A shoulder strap hooks on to a guitar at two points, and I need the piece it hooks on to. At 400 guitars a year that makes 800. The strap's ends are leather up to 3 mm thick, with an 8 mm hole and a slit that lets it stretch over something larger.

The piece stands on the edge of a painted pine body, over a felt ring 10 mm across and 1 mm thick with a 4 mm hole. Below the felt is a pilot hole, 2.5 mm wide and 20 deep. A jumping player loads one end with 120 N, sideways or straight out. The strap must turn freely and must not slip off by itself. Expect sweat, and sleeves brushing past.

The strap needs a smooth neck with a flange it can't slide over. The neck is 7.5 mm across and straight for 3.25 mm, enough for the leather. The flange is 14.5 mm, so it overlaps the strap's hole by about 3 mm all round. Its underside slopes, and its rim is chamfered so the slit slides on.

At 7 mm tall it keeps the sideways load close to the wood. A 9 mm foot stands on the felt. A 4 mm hole takes a 3.5 x 25 countersunk wood screw, whose head sinks into a 7 mm countersink. That leaves 17 mm of screw in the pine, so 120 N straight out shears the wood at 0.64 MPa. A sideways pull also bends the screw and is to be tested. The neck's wall round the hole is 1.75 mm.

Free-cutting brass turns in one chucking and takes chrome well.

The model, in FreeCAD:

```python
"""Strap button."""

import FreeCAD as App
import Part
from FreeCAD import Vector

STRAP_D = 3.5
STRAP_HOLE = 4
BUTTON_H = 7
BUTTON_PROFILE = [(6.85, BUTTON_H), (7.25, 6.6), (7.25, 5.7), (3.75, 4.5), (3.75, 1.25), (4.5, 0.5), (4.5, 0)]  # flange, neck and foot

hole_r = STRAP_HOLE / 2
countersink_depth = STRAP_D - hole_r  # 90 degree countersink

section = [(hole_r, 0), (hole_r, BUTTON_H - countersink_depth), (STRAP_D, BUTTON_H), *BUTTON_PROFILE]
points = [Vector(x, 0, z) for x, z in section]
face = Part.Face(Part.makePolygon(points + points[:1]))

result = face.revolve(Vector(0, 0, 0), Vector(0, 0, 1), 360)
Part.show(result)
```
